- The long member between shoulder and elbow of a robot arm.
- At each end it slides over a round aluminium spigot, 103.6 mm across and 25 mm long, up to a shoulder. The two shoulders are 395.7 mm apart.
- Wires run through the middle.
- A hard stop can bend or twist it with 620 N m.
- Stiffness matters more: with 220 N m of bending along it, one end may tilt against the other by 0.06° at most.
- Keep within 125 mm across, so that the forearm can fold past.
- It hangs out on the shoulder joint, so every gram costs payload.
- Needed: 4,000 a year, in coolant mist.

Stiffness sets the wall, since the stress is small. The bore is 104 mm, which leaves 0.2 mm a side over the spigots for adhesive. With a 3 mm wall the tube is 110 mm across and its second moment is 1.44 million mm⁴. The tilt is 220,000 × 396 / (69,000 × 1.44 million) = 0.0009 rad, or 0.05°. A 2 mm wall on the same bore would give 0.077° and fail.

In the hard stop it bears 620,000 × 55 / 1.44 million = 24 MPa. The glued lap sees 1.5 MPa if all of that moment twists it.

A plain cylinder can be sawn straight from cold-drawn 6063-T6, whose bore is true enough for the glue line as drawn. It is cut to 395.7 mm and weighs 1.1 kg.

CAD program (build123d, mm):

```python
"""Upper tube."""

from types import SimpleNamespace
from build123d import *

UPPER_ARM = 612.7
WRIST_2_TO_3 = 119.85
BAND_T = 1.8
BAND_PROUD = 0.3
SLIDE_T = 0.8
SPIGOT_L = 3
BEARING_W = 7
BEARING_H = 6
WEB_RECESS = 2
ABUTMENT = 1.5
RETAINER_T = 2.5
RETAINER_SPIGOT = 1.5
RETAINER_NIP = 0.15
BARREL_WALL = 3.5
WAVE_DEPTH = 6.5
PLATE_FACE = 7
BRAKE_SEAT = 9.7
WASHER_T = 0.5
WASHER_W = 3
STAR_T = 2.5
FLAT_DEEP = 0.8
LOWER_POST = 18
BOARD_T = 1.6
MIDDLE_POST = 12
READ_GAP = 1.4
BUSH_T = 0.9
HUB_SHOULDER = 6.1
TUBE_STEP = 0.5
STEADY_W = 4
HOLDER_WALL = 6
PIN_STALK_D = 3


def module_size(**given):
    """A module's sizes, with the heights and radii that follow from them."""
    s = SimpleNamespace(**given)
    s.clamped = "flange_r" in given
    s.band_r = s.r + BAND_PROUD - BAND_T
    s.mouth = -s.seam + s.band / 2 + SLIDE_T
    s.flange_end = -s.seam - (SPIGOT_L if s.clamped else s.band / 2)
    s.flange_face = -s.seam if s.clamped else s.flange_end
    s.spline = s.flange_face + s.flange_t
    s.head_seat = s.flange_face + s.gear_screw + 0.2
    s.gear_bore = s.pitch_r + 1.5
    s.wave = s.spline + WAVE_DEPTH
    s.brim = s.spline + s.gear_l
    s.recess = s.brim + WEB_RECESS - s.sunk
    s.retainer = s.recess - RETAINER_NIP - RETAINER_T
    s.front = s.recess + RETAINER_SPIGOT
    s.front_r = s.front_d / 2 + BEARING_H
    s.abutment = s.front + BEARING_W
    s.web = s.abutment + ABUTMENT
    s.stack0 = s.web + 0.5 + s.turns
    s.rear = s.stack0 + s.stack + s.turns + 1
    s.barrel_r = s.stator_r + BARREL_WALL
    s.notch_x = s.lead_x - 3
    s.disc_r = s.post_r + 4
    s.star_r = s.pin_r - PIN_STALK_D / 2 - 0.5
    s.star = s.rear + BRAKE_SEAT + WASHER_T
    s.pressure = s.star + STAR_T + WASHER_T
    s.flat = s.nose_d / 2 - FLAT_DEEP
    s.register_r = s.brake_d / 2 + 0.1
    s.clutch_spring = (s.nose_d + 2, s.nose_d + 2 + 2 * WASHER_W)
    s.board = s.rear + PLATE_FACE + LOWER_POST
    s.output_hub = s.board + BOARD_T + READ_GAP
    s.cover = s.board + BOARD_T + MIDDLE_POST
    s.tube0, s.tube1 = s.flange_end + 2, s.output_hub + HUB_SHOULDER + STEADY_W - BUSH_T
    s.tube_seat = s.tube_d / 2 - TUBE_STEP
    s.holder_r = s.steady[2] / 2 + HOLDER_WALL
    s.post_angles = [180 / len(s.cap_posts) * (2 * k + 1) for k in range(len(s.cap_posts))]
    return s


LARGE = module_size(
    name="Large", r=75.5, wall=4, seam=88, port=88, band=14, blend=4, rim=54.5, top=90, top_slant=7, cap_edge=9, cap_posts=(26, 21, 12, 12, 21, 26),
    flange_r=61, neck_r=57.5, pilot_r=44, teeth=20, tooth_w=5, key_tooth_w=7, tooth_h=1.1, clamp_w=13, clamp_screw=6, clamp_screw_r=67, clamp_seat=10,
    end_wall=8, end_fillet=5,
    gear=32, gear_r=71, gear_l=42, race_r=60, race_w=22, spline_r=55, pitch_r=40.5, wave_w=17, brim_screw_r=66, out_screw_r=50,
    gear_screw=5, brim_screw_l=30, out_screw_l=12, flange_t=10, seat_r=58, seat_h=14, brim_ring=120, gear_grams=(150, 800, 640, 680, 450),
    stator_r=55, gap_r=37.5, stack=30, sunk=0, turns=6, lead_x=43.5, motor_grams=(1120, 590), motor_nm=(4, 10), rated=280, peak=330, speed=120,
    shaft_bore=23, nose_d=30, nose_seal=37, front_d=35, rotor_d=47, brake_d=28, clip_t=1.5, clip_deep=0.7, key=5, key_deep=2, tube_d=22,
    plate_screw=3, plate_screw_r=58.5, plate_screw_l=10, post_r=65, pin_r=34.5, pin_angle=180, ring=(41, 56), tracks=(44.95, 52.15), pole_pairs=64, set_screw_l=8, notch=28,
    clutch_n=400, clutch_strip=0.46, clutch_waves=6, steady=(6705, 25, 32), switch_pitch=(8.2, 8.4), heat_d=20,
    tie_hole=16, tie_x=56, bus_x=68, amps=16, plugs=("XT30", "XT30", "MR60"), plug_at=((-15, -48), (-33, -38), (35, 39), (22, 46), (32, -43.5)))
MEDIUM = module_size(
    name="Medium", r=58.5, wall=3.5, seam=68, port=69, band=12, blend=3, rim=43.5, top=72, top_slant=6, cap_edge=7, cap_posts=(14, 8, 8, 14),
    flange_r=46, neck_r=43.2, pilot_r=33, teeth=16, tooth_w=4.4, key_tooth_w=5.6, tooth_h=0.9, clamp_w=10.7, clamp_screw=5, clamp_screw_r=50.8, clamp_seat=8,
    end_wall=7, end_fillet=4,
    gear=25, gear_r=55, gear_l=34, race_r=46, race_w=18, spline_r=42.5, pitch_r=32, wave_w=13, brim_screw_r=51, out_screw_r=38.5,
    gear_screw=4, brim_screw_l=25, out_screw_l=10, flange_t=8, seat_r=44.5, seat_h=12, brim_ring=92, gear_grams=(90, 340, 280, 340, 210),
    stator_r=42.5, gap_r=28, stack=26, sunk=8, turns=4.5, lead_x=34.5, motor_grams=(580, 235), motor_nm=(2, 5.2), rated=140, peak=150, speed=180,
    shaft_bore=19, nose_d=25, nose_seal=32, front_d=30, rotor_d=38, brake_d=22, clip_t=1.2, clip_deep=0.5, key=4, key_deep=1.8, tube_d=18,
    plate_screw=3, plate_screw_r=47, plate_screw_l=10, post_r=49, pin_r=28, pin_angle=180, ring=(20, 34.5), tracks=(23.36, 30.56), pole_pairs=32, set_screw_l=6, notch=24,
    clutch_n=220, clutch_strip=0.41, clutch_waves=5, steady=(6705, 25, 32), switch_pitch=(8.2, 7.4), heat_d=14,
    tie_hole=13, tie_x=45, bus_x=50, amps=12, plugs=("Nano-Fit", "XT30", "MR30"), plug_at=((-15, -43), (-14, -34), (17, 38), (31, 19), (19, -37)))
SMALL = module_size(
    name="Small", r=45, wall=3.3, seam=65, port=WRIST_2_TO_3 - 65, band=9, blend=5, rim=35, top=55.5, top_slant=5, cap_edge=6, cap_posts=(10, 6, 10),
    pilot_r=39.5,
    gear=17, gear_r=40, gear_l=26.5, race_r=31.5, race_w=15, spline_r=30, pitch_r=21.6, wave_w=11, brim_screw_r=37, out_screw_r=27,
    gear_screw=3, brim_screw_l=20, out_screw_l=10, flange_t=8.5, seat_r=31, seat_h=10, brim_ring=65, gear_grams=(50, 130, 130, 185, 75),
    stator_r=30, gap_r=19.5, stack=13, sunk=0, turns=4, lead_x=26.5, motor_grams=(170, 42), motor_nm=(0.6, 1.9), rated=45, peak=56, speed=180,
    shaft_bore=15, nose_d=20, nose_seal=26, front_d=25, rotor_d=30, brake_d=18, clip_t=1.2, clip_deep=0.5, key=3, key_deep=1.4, tube_d=14,
    plate_screw=3, plate_screw_r=34.5, plate_screw_l=10, post_r=36.5, pin_r=24, pin_angle=135, ring=(20, 34.5), tracks=(23.36, 30.56), pole_pairs=32, set_screw_l=6, notch=18,
    clutch_n=100, clutch_strip=0.38, clutch_waves=4, steady=(6703, 17, 23), switch_pitch=(5.6, 5.4), heat_d=None,
    tie_hole=13, tie_x=33, bus_x=38, amps=3.6, plugs=("Nano-Fit",) * 3, plug_at=((-3, -31), (-16, -25), (26, 20.5), (21.5, 13), (27, -18)))
UPPER_TUBE, FOREARM_TUBE = (110, 3), (86, 2.5)  # outside diameter, wall
TUBE_ENDS = {  # module, tube, and from the seam: start of the flare, its end, the tube's end
    "shoulder": (LARGE, UPPER_TUBE, 13, 31, 38),
    "elbow": (MEDIUM, UPPER_TUBE, 9, 15, 22),
    "forearm": (MEDIUM, FOREARM_TUBE, 9, 20, 27),
    "wrist": (SMALL, FOREARM_TUBE, 8, 13, 20)}
UPPER_TUBE_L = UPPER_ARM - LARGE.port - MEDIUM.port - TUBE_ENDS["shoulder"][-1] - TUBE_ENDS["elbow"][-1]
bore = UPPER_TUBE[0] - 2 * UPPER_TUBE[1]
outside = UPPER_TUBE[0]
height = UPPER_TUBE_L

with BuildPart() as part:
    with BuildSketch():
        Circle(outside / 2)
        Circle(bore / 2, mode=Mode.SUBTRACT)
    extrude(amount=height)

result = part.part
```
